A belt-driven flywheel turns on bearings about a fixed axle, which is clamped in a sheet-steel fork. Measure along the axle from the inner face of the fork's left leg.

- Fork: inner faces at 0 and 74 mm, each leg 3.4 mm thick, with open slots 10.2 mm wide.
- Flywheel hub: from 5 to 69 mm, with a 10 × 26 × 8 mm ball bearing flush in each end and a 20 mm bore between.
- Belt: pulls with up to 400 N at 62 mm.
- The axle must slide into the slots with the flywheel on it, and then be locked with spanners.
- A cover stands 12 mm outside the right leg.
- Dry indoor use; 20,000 a year.

The bearings' 10 mm bore and the 10.2 mm slots both suit an M10 axle, so I keep one diameter from end to end and add a collar. The collar, 12.7 mm across, runs from 13 to 61 mm and sets the inner rings 48 mm apart. Thin nuts clamp the rings against it and fill the 5 mm to each leg. Full nuts outside lock the axle.

The length is 102 mm. Each end stands 10.6 mm out of its leg, enough for an 8.4 mm nut and still inside the cover.

The right bearing takes about 380 N, 9 mm from the leg. That is 3.4 N·m on the thread's core, or 64 MPa, so S235 will do. The part is turned from 12.7 mm bright bar, which leaves the collar at stock size. It is zinc plated, with the bearing seats masked. Chamfers of 1 mm start the nuts.

CAD program (OpenSCAD, mm):

```openscad
// Flywheel axle, along z toward the fork's right leg; the left leg's inner face is at z = -27.

$fn = 96;

INCH = 25.4;
FLY_HUB_Y = [-22, 42];
FLY_SEAT_L = 8;
FLY_AXLE_END = 19;
FLY_COLLAR_D = 0.5 * INCH;

FLY_AXLE_Y = [FLY_HUB_Y[0] - FLY_AXLE_END, FLY_HUB_Y[1] + FLY_AXLE_END];
FLY_COLLAR_Y = [FLY_HUB_Y[0] + FLY_SEAT_L, FLY_HUB_Y[1] - FLY_SEAT_L];

AXLE_D = 10;
CHAMFER = 1;

// bearing seats, M10 ends
module axle() {
    r = AXLE_D / 2;
    rotate_extrude()
        polygon([
            [0, FLY_AXLE_Y[0]],
            [r - CHAMFER, FLY_AXLE_Y[0]],
            [r, FLY_AXLE_Y[0] + CHAMFER],
            [r, FLY_AXLE_Y[1] - CHAMFER],
            [r - CHAMFER, FLY_AXLE_Y[1]],
            [0, FLY_AXLE_Y[1]]
        ]);
}

module collar() {
    translate([0, 0, FLY_COLLAR_Y[0]])
        cylinder(d = FLY_COLLAR_D, h = FLY_COLLAR_Y[1] - FLY_COLLAR_Y[0]);
}

union() {
    axle();
    collar();
}
```
